This shaft carries everything that turns in a robot servo motor, at 3,300 rpm and 12 N m peak; 2,000 are made a year. From the mounting face, positive forward, it takes: a pressed pinion shank, 11 then 10 mm across and 42 long, entering at +67; a 20 mm seal lip between +57 and +64, in oil; a 20 x 14 bearing from +40 with 1 mm shim and circlip; a rotor stack, bore 24.04, from +14 to -56 on a 6 x 4 key, with 4 mm plates of 24 bore at both ends; a 20 mm brake hub from -80 to -97 on a 6 x 6 x 14 key, with circlip; a 15 x 11 bearing from -110.1; and a resolver rotor, 9.52 bore, from -133 to -149 on a 2 x 2 x 8 key, held by an M4 screw. The gear's 1,800 N tangential, 700 N radial and 660 N axial act at +77.5.

Rotor stack, plates, brake hub, rear bearing and resolver go on from the rear, so the diameters fall that way from one 28 mm collar: 24.08, 23.5, 20, 15, 13 and 9.5. The collar stops the front plate at +18 and the front bearing at +40.

Bending is greatest under the front bearing, where 61 N m on 20 mm round the 11 mm socket give 85 MPa at peak. The circlip's groove ahead of it, 19 mm across, sees 76 MPa before the notch's effect; 42CrMo4 has reserve for both. The steel also takes induction hardening on the seal's track, where the lip would wear a groove.

The shaft is turned from bar, and seats and socket are ground. The core's seat is 0.04 mm tight in the sheets and 0.08 in the plates. All three keyways lie at the same angle, which ties the resolver's zero to the magnets.

CAD program (OpenSCAD, mm):

```openscad
// Shaft.

$fn = 96;

SEAL_SHAFT_D = 20;
FRONT_BORE = 20;
FRONT_W = 14;
FRONT_Z = 40;
LEAD_IN = 0.5;
COVER_Z = -126;
REAR_BORE = 15;
REAR_W = 11;
WAVE_H = 2.9;
TURRET_PILOT_L = 2;
RESOLVER_L = 16;
RESOLVER_BORE = 9.52;
RESOLVER_Z = -133;
END_KEY_W = 2;
END_KEY_L = 8;
END_KEY_DEPTH = 1.2;
END_KEY_Z = -138.5;
SHEET_T = 0.5;
SHEETS = 140;
STACK_Z = 14;
CORE_KEY_W = 6;
CORE_KEY_DEPTH = 2.5;
PLATE_BORE = 24;
PLATE_T = 4;
SHAFT_Z = 67;
SHAFT_NOSE_D = 18;
SHAFT_NOSE_L = 2.5;
SHAFT_COLLAR_D = 28;
SHAFT_REAR_D = 23.5;
SHAFT_NECK_D = 13;
SHAFT_CLIP_D = 19;  // DIN 471 20 x 1.2
SHAFT_CLIP_T = 1.2;
SHAFT_CLIP_SLOT = 1.3;
SHIM_T = 1;
KEY_W = 6;
KEY_L = 14;
KEY_DEPTH = 3.5;
END_THREAD_L = 11;
SHANK_D = 11;
SHANK_L = 42;
SOCKET_CHAMFER = 1.2;
TAIL_D = 10;  // the shank's thinner end passes the first fit, and is tight under the shaft's collar
TAIL_L = 13;
PLATE_PRESS = 0.08;
BEARING_FIT = 0.01;
SLIP = 0.04;
BRAKE_HUB_BORE = 20;
BRAKE_HUB_L = 17;
BRAKE_HUB_Z = -80;
STACK_L = SHEETS * SHEET_T;
STACK_END_Z = STACK_Z - STACK_L;
CORE_SEAT_D = PLATE_BORE + PLATE_PRESS;
FRONT_CLIP_Z = FRONT_Z + FRONT_W + SHIM_T + SHAFT_CLIP_T - SHAFT_CLIP_SLOT;  // where the groove begins
SOCKET_Z = SHAFT_Z - SHANK_L - 2;  // where the pinion's socket ends in the drill's point
SOCKET_STEP_Z = SOCKET_Z + TAIL_L;
WAVE_Z = COVER_Z + TURRET_PILOT_L;
REAR_Z = WAVE_Z + WAVE_H;
SHAFT_END_Z = RESOLVER_Z - RESOLVER_L + 0.5;
KEY_Z = BRAKE_HUB_Z - BRAKE_HUB_L / 2;
eps = 0.05;

// Half the section of a round piece, from corners [diameter, z].
module section(corners) {
    polygon([for (c = corners) [c[0] / 2, c[1]]]);
}

// A blind tapped hole below z = 0: countersink, thread, tap drill and its point.
module tapped_hole(d, pitch, length) {
    core = d - pitch;
    depth = length + 2 * pitch;
    rotate_extrude()
        section([
            [0, eps], [d + 0.6, eps], [d + 0.6, 0], [d, -0.3], [d, -length],
            [core, -length], [core, -depth], [0, -depth - 0.18 * core]
        ]);
}

// A round-ended keyway along the shaft, cut inward from radius r on the +x side.
module keyway(r, z, length, width, depth) {
    translate([r - depth, 0, z])
        rotate([0, 90, 0])
            linear_extrude(depth + eps)
                hull()
                    for (side = [-1, 1])
                        translate([side * (length - width) / 2, 0])
                            circle(d = width);
}

front = FRONT_BORE + BEARING_FIT;
core = CORE_SEAT_D;
rear = REAR_BORE + BEARING_FIT;
end = RESOLVER_BORE - 0.02;
hub = BRAKE_HUB_BORE - 0.02;
clip = FRONT_CLIP_Z;
hub_end = BRAKE_HUB_Z - BRAKE_HUB_L;
plate_end = STACK_END_Z - PLATE_T;
socket = SOCKET_Z;
step = SOCKET_STEP_Z;

module shaft() {
    difference() {
        rotate_extrude()
            section([
                // pinion's socket
                [0, socket - 2.9],
                [TAIL_D - 0.3, socket],
                [TAIL_D - 0.3, socket + 1],
                [TAIL_D, socket + 1],
                [TAIL_D, step - 0.2],
                [SHANK_D - 0.3, step],
                [SHANK_D - 0.3, step + 1],
                [SHANK_D, step + 1],
                [SHANK_D, SHAFT_Z - SOCKET_CHAMFER],
                [SHANK_D + 2 * SOCKET_CHAMFER, SHAFT_Z],
                // nose, front clip and front bearing
                [SHAFT_NOSE_D, SHAFT_Z],
                [SEAL_SHAFT_D - SLIP, SHAFT_Z - SHAFT_NOSE_L],
                [SEAL_SHAFT_D - SLIP, clip + SHAFT_CLIP_SLOT],
                [SHAFT_CLIP_D, clip + SHAFT_CLIP_SLOT],
                [SHAFT_CLIP_D, clip],
                [front, clip],
                [front, FRONT_Z],
                // collar and core seat
                [SHAFT_COLLAR_D - 1, FRONT_Z],
                [SHAFT_COLLAR_D, FRONT_Z - LEAD_IN],
                [SHAFT_COLLAR_D, STACK_Z + PLATE_T],
                [core, STACK_Z + PLATE_T],
                [core, plate_end - 1],
                [SHAFT_REAR_D, plate_end - 2],
                [SHAFT_REAR_D, BRAKE_HUB_Z],
                // brake hub and its clip
                [hub, BRAKE_HUB_Z],
                [hub, hub_end],
                [SHAFT_CLIP_D, hub_end],
                [SHAFT_CLIP_D, hub_end - SHAFT_CLIP_SLOT],
                [hub, hub_end - SHAFT_CLIP_SLOT],
                [hub, REAR_Z + REAR_W + 0.4],
                [hub - 0.8, REAR_Z + REAR_W],
                // rear bearing, neck and resolver
                [rear, REAR_Z + REAR_W],
                [rear, REAR_Z - 0.5],
                [SHAFT_NECK_D, REAR_Z - 2.5],
                [SHAFT_NECK_D, RESOLVER_Z],
                [end, RESOLVER_Z],
                [end, SHAFT_END_Z + LEAD_IN],
                [end - 1, SHAFT_END_Z],
                [0, SHAFT_END_Z]
            ]);

        keyway(BRAKE_HUB_BORE / 2, KEY_Z, KEY_L, KEY_W, KEY_DEPTH);
        keyway(core / 2, STACK_Z - STACK_L / 2, STACK_L + CORE_KEY_W, CORE_KEY_W, CORE_KEY_DEPTH);
        keyway(end / 2, END_KEY_Z, END_KEY_L, END_KEY_W, END_KEY_DEPTH);

        translate([0, 0, SHAFT_END_Z])
            rotate([180, 0, 0])
                tapped_hole(4, 0.7, END_THREAD_L);
    }
}

shaft();
```
